- It holds open cardboard cases down while belts run them over a tape head. Cases slide 3 mm below it, or rub along it.
- Datum: the entry end, on the centre line; x runs with the cases.
- It hangs from a steel foot, 280 × 100 mm, centred at x = 390 mm, with four 6.6 mm holes at 240 × 70 mm.
- A 15 mm thick flag hangs through it, from 65.5 to 80.5 mm to the right as the cases run. A glide pad 20 mm across, centred on the flag's thickness, sits on its foot and swings up through the plate with it. The flag's pivot is at x = 562 mm and its upstream edge 14 mm before that. Cases swing it up downstream, where it needs 200 mm. Hanging, it needs a stop.
- A jammed case may lift either end with 100 N.
- Drive motors stand from x = 875 mm.
- Cases arrive with raised edges.
- 20 a year.

Board rubs on this plate all day, so it is bare 304 stainless, with no paint to wear off. It is laser-cut from 2 mm sheet and folded, 840 mm long and 300 mm wide.

The far end overhangs the foot by 310 mm. Flat sheet would give there by about 26 mm under 100 N. With both long edges folded up 25 mm the same sum gives about 0.3 mm, and nothing points down at the case. Both figures take the sheet as held across its full width. The foot grips only the middle 100 mm, so the sheet beside it flexes too, and the folded plate's end moves about 2 mm.

The first 58 mm slope up by 23 mm, to lead in raised edges.

Four 6 mm holes take flush pressed-in studs for the foot, so no screw head hangs in the cases' way.

The flag's slot is 24 mm wide, which leaves 4.5 mm on each side of the flag and 2 mm on each side of its pad. It starts at x = 548 mm, right at the hanging flag's edge, so its end is the stop. It runs on to 762 mm for the swing.

The model, in build123d:

```python
"""Top plate."""

from functools import cache
from build123d import *

RIGHT = (1, 0, 0)
BACK = (0, 1, 0)
UP = (0, 0, 1)
CUT = Mode.SUBTRACT


def at(x, y, z, way=UP, turn=0):
    """A place whose own z points along way."""
    return Plane((x, y, z), x_dir=BACK if way[0] else RIGHT, z_dir=way).location * Rot(0, 0, turn)


def grid(dx, dy, z=0, way=UP):
    """The four corners of a rectangle about the z axis."""
    return [at(i * dx / 2, j * dy / 2, z, way) for i in (-1, 1) for j in (-1, 1)]


CENTRE = 430
SHEET = 2
LID_X = 2420
LID_L = 840
LID_W = 300
MAST_X = 2750
FLAG_X = 2982
FLAG_Y = 365
FLAG_HUB = 14


def outline(points, plane=Plane.XY):
    """A sketch through corners (u, v) or (u, v, radius)."""
    with BuildSketch() as sketch:
        with BuildLine():
            Polyline(*[p[:2] for p in points], close=True)
        make_face()
        for u, v, r in [p for p in points if len(p) == 3]:
            fillet(sketch.vertices().sort_by_distance((u, v, 0))[0], r)
    return plane * sketch.sketch.face()


def plate(points, thickness, plane=Plane.XY, mode=Mode.ADD):
    """An outline, extruded along its plane's normal."""
    extrude(outline(points, plane), thickness, dir=plane.z_dir, mode=mode)


def block(x0, x1, y0, y1, z0, z1, r=0, along="z", mode=Mode.ADD):
    """A block between limits, with radius r on the edges along one axis."""
    (u0, u1, v0, v1, w0, w1), plane = {"z": ((x0, x1, y0, y1, z0, z1), Plane.XY), "x": ((y0, y1, z0, z1, x0, x1), Plane.YZ), "y": ((z0, z1, x0, x1, y0, y1), Plane.ZX)}[along]
    with BuildSketch(plane.offset(w0)) as sketch:
        with Locations(((u0 + u1) / 2, (v0 + v1) / 2)):
            RectangleRounded(u1 - u0, v1 - v0, r) if r else Rectangle(u1 - u0, v1 - v0)
    extrude(sketch.sketch, w1 - w0, dir=plane.z_dir, mode=mode)


def boss(d, length, *places, mode=Mode.ADD):
    """Cylinders that rise from places along their z."""
    with Locations(*(places or [Pos()])):
        Cylinder(d / 2, length, align=(Align.CENTER, Align.CENTER, Align.MIN), mode=mode)


def bore(d, length, *places):
    boss(d, length, *places, mode=CUT)


def folded(points, thickness, width, plane=Plane.XY, radius=None):
    """Sheet folded along a centre line of corners, and width long along the plane's normal."""
    radius, line = radius or thickness, [Vector(*p) for p in points]
    ways = [(b - a).normalized() for a, b in zip(line, line[1:])]
    sides = []
    for side in (1, -1):
        normals = [Vector(-w.Y, w.X) * side for w in ways]
        corners = [line[0] + normals[0] * (thickness / 2), *(p + (m + n) * (thickness / 2 / (1 + m.dot(n))) for p, m, n in zip(line[1:], normals, normals[1:])), line[-1] + normals[-1] * (thickness / 2)]
        radii = [(), *((radius + thickness * (a.cross(b).Z * side < 0),) for a, b in zip(ways, ways[1:])), ()]
        sides += [(p.X, p.Y, *r) for p, r in zip(corners, radii)][::side]
    plate(sides, width, plane)


@cache
def make_top_plate():
    with BuildPart() as part:
        side, mid = (LID_W - SHEET) / 2, SHEET / 2
        folded([(-side, 25), (-side, mid), (side, mid), (side, 25)], SHEET, LID_L - 70, Plane.YZ.offset(70))
        folded([(0, 24), (58, mid), (80, mid)], SHEET, LID_W - 12, Plane.XZ.offset(6 - LID_W / 2))  # lead-in
        bore(6, SHEET, *[spot * Pos(MAST_X + 60 - LID_X, 0) for spot in grid(240, 70)])
        block(FLAG_X - FLAG_HUB - LID_X, FLAG_X + 200 - LID_X, FLAG_Y - 20 - CENTRE, FLAG_Y + 4 - CENTRE, 0, SHEET, 3, mode=CUT)  # the flag's slot, whose end is its stop
    return part.part


result = make_top_plate()
```
